- Closes the lower end of a gripper's air cylinder and stops the piston there.
- Datum: centre of the joint face, z up into the cylinder.
- Housing: a notch 55 wide, 50 across and 5.6 deep; nothing may reach the mounting plate at z −5.6. M4 threads, 9 deep, at (±16.9, ±21.4).
- Cylinder: 49 × 36 mm, corners 15. The piston lands on z 0; its hub, 22 across, reaches z −3.
- Air hole A (2.5 across, at −23, 16.5) must feed the cylinder; hole B (23.3, 14.9) must stay shut.
- Gasket: 1.5 × 1.5 section, running 0.4 to 1.9 outside the cylinder's outline, with ears of 2.8 radius round the holes.
- Switches 4 mm thick slide in from below at (±3, ±22.9).
- Load: 8 bar on 1,950 mm². 4,000 a year.

The pressure lifts the cover with 1.6 kN, 390 N a screw. Anodised 7075, milled from both sides, is stiff enough at 5.3 thick and stays 0.3 behind the mounting face.

- The gasket lies in a bed 1.15 deep and 2.5 wide, so the joint closes metal to metal with 23% squeeze.
- A dish 0.8 deep leaves a land 2.4 wide inside the gasket's bed as the piston's stop, and lets air spread under the piston.
- The hub's recess is 23.5 across and 3.3 deep. The 2 left below sees about 21 MPa at 8 bar.
- A groove 2.4 wide leads air from hole A to the dish. It is repeated at the opposite corner, so the cover fits either way round. Hole B meets only the bed's floor.
- Low-head screws sit in recesses open to the sides. Each hole leaves 1.3 to the edge and 0.8 to the gasket's bed.
- Scoops in both long edges let the switches in.

CAD program (build123d, mm):

```python
"""Base cover. Origin: middle of the face that meets the housing."""

import math
from build123d import *

HANGING = (Align.CENTER, Align.CENTER, Align.MAX)
NOTCH_Z = 5.6
BORE_LENGTH = 49
BORE_WIDTH = 36
BORE_R = 15
BORE_LEAD = 0.4
HUB_D = 22
HUB_HEIGHT = 3
GALLERY_A = (-23, 16.5)
GALLERY_B = (23.3, 14.9)
COVER_LENGTH, COVER_WIDTH, COVER_Z, COVER_R = 54.4, 49.6, 0.3, 0.5
COVER_T = NOTCH_Z - COVER_Z
COVER_SCREW_X = 16.9
COVER_SCREW_Y = 21.4
COVER_HOLE = 4.2
HEAD_RECESS, HEAD_RECESS_Z = 7.8, 3.3
SCOOP_LENGTH, SCOOP_Y, SCOOP_R = 14.4, 20.7, 3.8
DISH_WALL, DISH_DEPTH = 3, 0.8  # the land round the dish is the closing stop
HUB_ROOM_D, HUB_ROOM_DEPTH = HUB_D + 1.5, HUB_HEIGHT + 0.3
GASKET_WIDTH = 1.5
GASKET_EDGE = BORE_LEAD + GASKET_WIDTH
BED_DEPTH, BED_WIDTH, BED_EAR = 1.15, 2.5, 3.1  # the cover closes metal to metal: 23% squeeze, 12% on a sheet that is 0.2 thin
FEED_WIDTH, FEED_DEPTH, FEED_RUN = 2.4, 2.6, 7  # groove in the cover from gallery A to the dish


def corners(x, y):
    """The four places of a pattern that is symmetric both ways."""
    return [(x, y), (-x, y), (-x, -y), (x, -y)]


def oblong(offset=0):
    """Length, width and corner radius of the cylinder's outline, grown by offset."""
    return BORE_LENGTH + 2 * offset, BORE_WIDTH + 2 * offset, BORE_R + offset


def inward(gallery, run):
    """A place on the diagonal from a gallery toward the cylinder."""
    return tuple(v - math.copysign(run, v) for v in gallery)


def both_corners(gallery):
    """A gallery's place and the one opposite, so that cover and gasket fit either way round."""
    return [gallery, tuple(-v for v in gallery)]


def eared_ring(width, ear):
    """The gasket or its bed: a ring round the cylinder with an ear round each gallery. The ears of A and B differ, so it fits one way up only."""
    with BuildSketch(mode=Mode.PRIVATE) as ring:
        RectangleRounded(*oblong(GASKET_EDGE))
        for gallery in both_corners(GALLERY_A) + both_corners(GALLERY_B):
            SlotCenterPoint(inward(gallery, FEED_RUN / 2), gallery, 2 * ear)
        RectangleRounded(*oblong(GASKET_EDGE - width), mode=Mode.SUBTRACT)
    return ring.sketch


with BuildPart() as cover:
    with BuildSketch():
        RectangleRounded(COVER_LENGTH, COVER_WIDTH, COVER_R)
        with GridLocations(0, 2 * SCOOP_Y + SCOOP_LENGTH, 1, 2):  # scoops let the switches into the C-slots
            RectangleRounded(SCOOP_LENGTH, SCOOP_LENGTH, SCOOP_R, mode=Mode.SUBTRACT)
    extrude(amount=-COVER_T)

    # Gasket bed, walled on both sides; dish, room for the piston's hub and air grooves
    extrude(eared_ring(BED_WIDTH, BED_EAR), amount=-BED_DEPTH, mode=Mode.SUBTRACT)
    with BuildSketch(Plane.XY.offset(-DISH_DEPTH)):
        RectangleRounded(*oblong(-DISH_WALL))
    extrude(amount=COVER_T, mode=Mode.SUBTRACT)
    Cylinder(HUB_ROOM_D / 2, HUB_ROOM_DEPTH, align=HANGING, mode=Mode.SUBTRACT)
    with BuildSketch():
        for gallery in both_corners(GALLERY_A):
            SlotCenterPoint(inward(gallery, FEED_RUN / 2), gallery, FEED_WIDTH)
    extrude(amount=-FEED_DEPTH, mode=Mode.SUBTRACT)

    # Screw holes; their head recesses open to the sides
    with BuildSketch(Plane.XY.offset(HEAD_RECESS_Z - NOTCH_Z)):
        with Locations(*corners(COVER_SCREW_X, COVER_SCREW_Y + HEAD_RECESS / 2)):
            SlotCenterToCenter(HEAD_RECESS, HEAD_RECESS, rotation=90)
    extrude(amount=-COVER_T, mode=Mode.SUBTRACT)
    with Locations(*corners(COVER_SCREW_X, COVER_SCREW_Y)):
        Hole(COVER_HOLE / 2)

result = cover.part
```
